The lid of a drone's battery pack is also the rear half of the aircraft's back. 60,000 a year; handled often, outdoors.

Datum: centreline, x to the left, y rearward, z above ground. The lid runs from y 11 to 98.2, 47 mm wide, and continues the front cover's crown: z 70.2 at y 11, 71.3 at y 36, 63.4 at y 102. It closes for good on an ABS tray, 42.6 mm wide, whose rim is at z 58.5. For the latches, the tray's sides are open from the rim down to z 41: at the rim from y 41 to 62 on the left, and from y 50 to 71 on the right. The frame's sides leave a V on each flank, lowest at y 46, z 46.5, for the lid to fill.

A circuit board hangs inside, its top at z 62.3, with 1.6 mm thread-forming screws at (0, 28) and (-9.5, 73.3). Openings: a button 11.2 x 9.8 mm at y 37; four lights 1.6 mm wide at y 51, 56.3, 63 and 71.3, 2.6 to 7 mm long; latch keys 8.6 x 6 mm on both sides at y 56, z 53.3; and a charging socket, 8.25 x 4.25 mm, on the board at the front.

A lithium pack should not be opened by its owner, so the lid is welded to the tray by ultrasound. Both are ABS, which welds well to itself. A rib under the lid ends in a tongue that melts into a step 0.55 mm wide and 0.9 mm deep in the tray's rim.

The skin is 1.2 mm thick along the crown and about 1.1 mm at the sides; the slopes between them thicken to over 2 mm at their foot, where sink marks may show. A cheek on each flank hangs down to fill the frame's V. On the right, a thin rib backs its point against the tray, so that a thumb can't push it in. On the left, the tray is open there for the latch, and such a rib has nothing behind it for 1.2 mm: with a cheek of 1.1 mm, a thumb's 20 N bends the point in until it meets the latch. So the left cheek is 2.1 mm thick ahead of the latch notch. Taken as a cantilever 12 mm long, from its root at z 58.5, and 9 mm wide, in ABS with a modulus of 2,200 N/mm², its point moves by 20 x 12³ / (3 x 2,200 x 9 x 2.1³ / 12) = 0.75 mm. The latch is 1.2 mm away from the point, and at least 0.8 mm from the rest of the cheek, which moves less. The skin above the root gives too, which this sum leaves out, so the first lids should be pressed at the point with 20 N to see that it stays clear. A sink mark may show on this cheek too, most of all at its root, which runs into the weld rib and is over 3 mm thick.

The board screws to two bosses under the skin, which puts the switch and lights at a fixed depth below their openings. The openings for the latch keys and the charging socket are notches, open at the lower edge. The core forms them as the mould opens, and no slides are needed. The latch notches leave about 0.3 mm at each side of the key.

The model, in CadQuery:

```python
"""Pack lid."""

import math
import cadquery as cq

WALL, DRAFT, SEAM, SHUT = 1.2, 0.7, 0.1, 3.5  # SHUT: the lean of faces on which the halves of a mould close
SIDES = (1, -1)  # left, right
SMALL = dict(d=1.6, pilot=1.3, clear=1.8, head=3.4, boss=3.6)
BACK = [(-58, 57, 22.6, 56.5, 27, 56.1, 0.1, 55.8), (-45, 60.3, 21.6, 59.6, 27, 58.5, 0.1, 57.9),
        (-30, 63.6, 20.3, 63, 26.5, 60.1, 0.15, 59.5), (-10, 67.5, 19, 66.9, 25.5, 61.9, 0.9, 60.8),
        (11, 70.2, 18, 69.6, 24.6, 62.2, 1.2, 60.9), (36, 71.3, 17.4, 70.7, 24.2, 61.3, 1.2, 59.8),
        (62, 69.8, 15.9, 69.3, 24.2, 61, 1.2, 59.5), (85, 66.7, 13.8, 66.2, 24.2, 60.2, 1.2, 58.7),
        (102, 63.4, 12, 62.9, 24.2, 59.1, 1.2, 57.6)]
SEAM_Y, TAIL_Y, HALF_WIDTH, HULL_Z = 11, 98.7, 24, 14  # the fuselage has its half width at HULL_Z
TAIL = [(HALF_WIDTH, 92, 4), (15, TAIL_Y, 8)]
PACK = [(17.4, SEAM_Y - 0.3, 0), (21.8, 24.2, 0), (HALF_WIDTH, 24.2, 0), *TAIL]
SHOULDER_Z = 51.5
CHEEK = [(0, SHOULDER_Z), (24.6, SHOULDER_Z), (24.8, 57.5), (41, 57), (46, 46.5), (82, 56.5), (110, 57.5)]  # seam of frame and pack, (y, z)
BUTTON_Y, BUTTON = 37, [(0, -5.3, 1.5), (5.8, -3, 1.5), (4.3, 4.6, 1.5), (-4.3, 4.6, 1.5), (-5.8, -3, 1.5)]
LIGHTS, LIGHT_W = [(51, 2.6), (56.3, 4), (63, 5.4), (71.3, 7)], 1.6  # y and length of the four charge lights
LATCH_Y = 56
LATCH_Z = 53.3
LATCH_SIZE = (8.6, 6)
TRAY_TOP = 58.5
TRAY_X = 21.3
GAUGE, GAUGE_AT, GAUGE_HOLES = (28, 65, 0.8), (0, 45.3, 61.5), [(0, -17.3), (-9.5, 28)]
CHARGE_SOCKET = (8.25, 4.25)
CHARGE_NOTCH = CHARGE_SOCKET[0] / 2 + 0.5
TONGUE = (0.55, 0.9)


def both(half):
    """A plan that is the same on both sides."""
    return [*half, *[(-x, y, r) for x, y, r in reversed(half)]]


def box_plan(x0, x1, y0, y1, r=0):
    return [(x0, y0, r), (x1, y0, r), (x1, y1, r), (x0, y1, r)]


def outline(points, inset=0.0):
    """A wire through corners (x, y, radius), with its edges moved in by inset."""
    if sum(a[0] * b[1] - b[0] * a[1] for a, b in zip(points, points[1:] + points[:1])) < 0:
        points = points[::-1]
    corners = []
    for a, b, c in zip(points[-1:] + points[:-1], points, points[1:] + points[:1]):
        here = cq.Vector(b[0], b[1], 0)
        come = (here - cq.Vector(a[0], a[1], 0)).normalized()
        go = (cq.Vector(c[0], c[1], 0) - here).normalized()
        at = here + cq.Vector(0, 0, 1).cross(come + go) * (inset / (1 + come.dot(go)))
        turn = math.atan2(come.cross(go).z, come.dot(go))
        r = max(b[2] - math.copysign(1, turn) * inset, 0.25) if b[2] else 0
        run = r * abs(math.tan(turn / 2))
        middle = at + (go - come).normalized() * (r * (1 / math.cos(turn / 2) - 1))
        corners.append((at - come * run, middle, at + go * run, r))
    edges = []
    for (start, middle, end, r), following in zip(corners, corners[1:] + corners[:1]):
        if r:
            edges.append(cq.Edge.makeThreePointArc(start, middle, end))
        edges.append(cq.Edge.makeLine(end, following[0]))
    return cq.Wire.assembleEdges(edges)


def lean(height, draft=DRAFT):
    return abs(height) * math.tan(math.radians(draft))


def prism(points, z0, z1, draft=DRAFT, inset=0.0, plane="XY"):
    """The outline at z0, drawn to z1, where it is narrower by its draft."""
    base = cq.Location(cq.Plane.named(plane))
    ends = [outline(points, i).moved(base * cq.Location(cq.Vector(0, 0, z)))
            for z, i in ((z0, inset), (z1, inset + lean(z1 - z0, draft)))]
    return cq.Workplane(obj=cq.Solid.makeLoft(ends, True))


def boss(thread, tip, root, at):
    """A screw boss that widens from its tip to its root."""
    r = thread["boss"] / 2
    return cq.Workplane(obj=cq.Solid.makeCone(r, r + lean(root - tip, 1.2), root - tip, cq.Vector(*at, tip)))


def pilot(thread, mouth, floor, at):
    """The pilot hole of a screw boss, with a lead-in."""
    r = thread["pilot"] / 2 + 0.35
    lead_in = cq.Solid.makeCone(r, r - 0.4, 0.4, cq.Vector(*at, mouth - 0.1))
    return cq.Workplane("XY", origin=(*at, mouth)).circle(thread["pilot"] / 2).extrude(floor - mouth).union(cq.Workplane(obj=lead_in))


def below(profile):
    """All that lies under a side view's line of (y, z)."""
    line = [*profile, (profile[-1][0], -30), (profile[0][0], -30)]
    return cq.Workplane("YZ").polyline(line).close().extrude(70, both=True)


def eased(body, low, turn=55, radius=WALL / 2):
    """The body with those of its corners rounded that turn by more than so many degrees, and whose middle lies above low."""
    solid = body.solids().val()

    def sharp(edge):
        middle = edge.positionAt(0.5)
        if middle.z <= low:
            return False
        normals = [face.normalAt(middle) for face in edge.ancestors(solid, "Face").Faces()]
        if math.degrees(normals[0].getAngle(normals[-1])) <= turn:
            return False
        return not solid.isInside(middle + (normals[0] - normals[-1]).normalized() * 0.02)

    return body.solids().edges().filter(sharp).fillet(radius)


def back(depth=0.0):
    """All that lies under the sculpted back: crown, creases, hollow flanks and shoulders; depth gives a surface below it."""
    sections = []
    for y, crown, xc, zc, xv, zv, step, shoulder in BACK:
        slope = math.atan2(zc - zv, xv - xc)
        xc, zc, crown, shoulder = xc - depth * slope * 0.8, zc - depth, crown - depth, shoulder - depth
        xv, zv = (xv - depth * 0.3, zv - depth - step) if depth else (xv, zv)
        hollow = ((xc + xv) / 2 - 0.17 * (zc - zv) * math.sin(slope), (zc + zv) / 2 - 0.24 * (zc - zv) * math.cos(slope) - 0.02)
        rest = [(xv, zv), *([] if depth else [(xv + 0.15 + step * 0.2, zv - step)]), (45, shoulder - 0.4), (45, 25)]
        edges = [cq.Edge.makeThreePointArc(cq.Vector(-xc, y, zc), cq.Vector(0, y, crown), cq.Vector(xc, y, zc)),
                 cq.Edge.makeLine(cq.Vector(45, y, 25), cq.Vector(-45, y, 25))]
        for s in SIDES:
            edges.append(cq.Edge.makeThreePointArc(cq.Vector(s * xc, y, zc), cq.Vector(s * hollow[0], y, hollow[1]), cq.Vector(s * xv, y, zv)))
            edges += [cq.Edge.makeLine(cq.Vector(s * a[0], y, a[1]), cq.Vector(s * b[0], y, b[1])) for a, b in zip(rest, rest[1:])]
        sections.append(cq.Wire.assembleEdges(edges))
    return cq.Workplane(obj=cq.Solid.makeLoft(sections))


def hull(half, z0, z1, inset=0.0):
    """The fuselage's upright walls."""
    return prism(both(half), z0, z1, inset=inset + lean(z0 - HULL_Z))


def spot(points, origin):
    return [(origin[0] + x, origin[1] + y) for x, y in points]


PACK_RIM = [(0, TRAY_TOP), (24.9, TRAY_TOP), (25, CHEEK[2][1]), *CHEEK[3:]]
TRAY = [(17.4, SEAM_Y + 0.35, 0), (TRAY_X, 23.3, 0), (TRAY_X, 90, 4), (13.5, 95.8, 6)]


def pack_room(depth=WALL):
    return hull([(17.4, SEAM_Y - 0.3, 0), (HALF_WIDTH, 31, 0), *TAIL], 40, 75, depth * 0.92).intersect(back(depth))


def latch_notch(side):
    w, h = LATCH_SIZE
    top = LATCH_Z + h / 2 + 0.2
    plan = both([(w / 2 + 0.1 + lean(top - 40, SHUT), 40, 0), (w / 2 + 0.1, top, h / 2)])
    notch = prism(plan, 21.6, 30, 0, plane="YZ")
    return notch.rotate((0, 0, 0), (0, 0, 1), 0 if side > 0 else 180).translate((0, LATCH_Y, 0))


def button_plan():
    return [(x, y + BUTTON_Y, r) for x, y, r in BUTTON]


def light_plans():
    return [box_plan(-LIGHT_W / 2, LIGHT_W / 2, y - length / 2, y + length / 2, LIGHT_W / 2 - 0.1) for y, length in LIGHTS]


def weld_rib():
    """The rib under the pack's lid, whose tongue is sheared into the step of the tray's rim by ultrasound; drawn as welded."""
    step, depth = TONGUE
    return (
        prism(both(TRAY), TRAY_TOP, 74, -DRAFT, 0.1)
        .intersect(pack_room(WALL / 2))
        .union(prism(both(TRAY), TRAY_TOP, TRAY_TOP - depth, inset=step))
        .cut(prism(both(TRAY), TRAY_TOP - 1, 75, DRAFT, 1.1))
    )


def tray_seat():
    """The lid's rebate for the tray's rim."""
    return prism(both(TRAY), TRAY_TOP, 40, -DRAFT, -0.05)


def charge_notch():
    """The charging socket looks out of the pack's front, which the aircraft covers."""
    top = GAUGE_AT[2] + GAUGE[2] + CHARGE_SOCKET[1] + 0.8
    return prism(both([(CHARGE_NOTCH + lean(top - 55, SHUT), 55, 0), (CHARGE_NOTCH, top, 1.3)]), -SEAM_Y + 3, -SEAM_Y - 3, 0, plane="XZ")


def make_pack_lid():
    gauge_top = GAUGE_AT[2] + GAUGE[2]
    lid = (
        hull(PACK, 42, 75)
        .intersect(back())
        .cut(eased(pack_room(), SHOULDER_Z, 40))
        .cut(below(PACK_RIM))
    )
    y, z = CHEEK[4]  # a rib backs the right cheek's point against the tray; the left cheek has only the latch behind it, and is thicker ahead of the latch's notch
    stiffeners = [prism(box_plan(-20.6, -23.4, y - 0.4, y + 0.4), z + 1.5, 62, -0.5),
                  prism(box_plan(20.6, 23.4, y - 4.6, y + 4.6), z - 1, 62, -0.5).cut(below(PACK_RIM))]
    for shape in stiffeners:
        lid = lid.union(shape.intersect(pack_room(WALL / 2)))
    lid = lid.cut(tray_seat()).union(weld_rib())
    for at in spot(GAUGE_HOLES, GAUGE_AT):
        lid = lid.union(boss(SMALL, gauge_top, 74, at).intersect(back(WALL / 2)))
        lid = lid.cut(pilot(SMALL, gauge_top, gauge_top + 4, at))
    lid = lid.cut(charge_notch())
    for s in SIDES:
        lid = lid.cut(latch_notch(s))
    lid = lid.cut(prism(button_plan(), 62, 75, 0, -0.15))
    for plan in light_plans():
        lid = lid.cut(prism(plan, 62, 75, 0, -SEAM))
    return lid


result = make_pack_lid()
```
